At each end of a gantry's bridge a rack pinion overhangs its bearings, and this shaft carries it. Measured from the pinion's outer face, the pinion fills 0 to 72 mm and has a groove for a 12 x 8 x 63 mm key. Two bearings follow, each 51.2 mm long, on either side of a 25.4 mm plate; the outer one's balls are at 102 mm. Grub screws lock both inner rings to the shaft. Last comes a 72 mm coupling hub that clamps at any angle, so that the two pinions can be phased. All bores are 40 mm. A washer on the pinion's outer face is drawn up by an M12 screw. The teeth, centred at 18 mm, give up to 8.5 kN of drive, 3.3 kN outward and 3.0 kN along the shaft, at 42.4 mm radius. Twenty a year.

Everything on this shaft has the same bore, and the shaft must pass through both bearings. So it is one plain diameter, 39.99 mm, turned from C45 and ground over its whole length of 271.3 mm.

The worst section is at the outer bearing, 84 mm from the teeth. Bending is about 816 N m there, or 130 MPa on a 40 mm shaft. With 29 MPa of torsion that makes about 140 MPa, under half of C45's yield.

But the shaft turns, so the bending reverses with every turn and fatigue decides. C45 of this size bears about 250 MPa reversed, and under a bearing ring with grub screws only about half of that, 125 MPa. So the shaft as drawn has no reserve when the full 8.5 kN falls on one pinion. Before it is made, the steel must change to 42CrMo4, quenched and tempered, which bears about 150 MPa there.

- The outer end stops 0.5 mm short of the pinion's face. As the shaft has no shoulder, the M12 screw is tightened before the grub screws and the coupling: it draws the shaft out by that 0.5 mm until the washer sits hard on its end, with the pinion held between washer and bearing. Tightened last, it would put its pull, some 30 kN, through the bearings.
- That end is tapped M12, with 24 mm of thread.
- The keyway runs from 4 to 67 mm from the end, 5 mm deep.
- The inner end has no keyway, as the coupling clamps it at whatever angle brings both pinions into mesh.

Both ends have 1 mm chamfers, which lead into the bearings.

The model, in FreeCAD:

```python
"""Pinion shaft. z = 0 is its outer end, 0.5 mm inside the pinion's outer face as drawn, and z runs inward."""

import FreeCAD as App
import Part
from FreeCAD import Vector

PX = Vector(1, 0, 0)
PITCH = {12: 1.75}  # ISO 261

T25 = 25.4
KEY_W, KEY_H, KEY_L, KEY_SHAFT = 12, 8, 63, 5  # DIN 6885 A, with the depth in shaft
M4_LENGTH, M4_BORE = 72, 40
SHAFT_SHORT = 0.5
SHAFT_PLAY = 0.01
JOURNAL_D = M4_BORE - SHAFT_PLAY
SHAFT_END_TAP, SHAFT_END_TAP_DEPTH = 12, 24
UCF_H = 51.2
JOURNAL_L = 72
PINION_SHAFT_L = M4_LENGTH - SHAFT_SHORT + 2 * UCF_H + T25 + JOURNAL_L


def drill(shape, at, m, thread):
    """Cuts a blind hole as drill and tap leave it."""
    pitch = PITCH[m]
    d = round(m - pitch, 1)
    depth = thread + 3 * pitch
    return shape.cut([
        Part.makeCylinder(m / 2, thread, at),
        Part.makeCylinder(d / 2, depth, at),
        Part.makeCone(d / 2, 0, 0.3 * d, at + Vector(0, 0, depth)),
    ])


def keyway(shape, d, z):
    """Keyway in a shaft of diameter d, centred at height z and open toward +x."""
    x = d / 2 - KEY_SHAFT
    r = KEY_W / 2
    low, high = z - KEY_L / 2, z + KEY_L / 2
    a, b = Vector(x, -r, low + r), Vector(x, r, low + r)
    c, e = Vector(x, r, high - r), Vector(x, -r, high - r)
    outline = Part.Wire([
        Part.Arc(a, Vector(x, 0, low), b).toShape(),
        Part.LineSegment(b, c).toShape(),
        Part.Arc(c, Vector(x, 0, high), e).toShape(),
        Part.LineSegment(e, a).toShape(),
    ])
    return shape.cut(Part.Face(outline).extrude(PX * KEY_H))


piece = Part.makeCylinder(JOURNAL_D / 2, PINION_SHAFT_L)
piece = piece.makeChamfer(1, [e for e in piece.Edges if isinstance(e.Curve, Part.Circle)])
piece = keyway(piece, M4_BORE, M4_LENGTH / 2 - SHAFT_SHORT)
piece = drill(piece, Vector(0, 0, 0), SHAFT_END_TAP, SHAFT_END_TAP_DEPTH)

result = piece
Part.show(result)
```
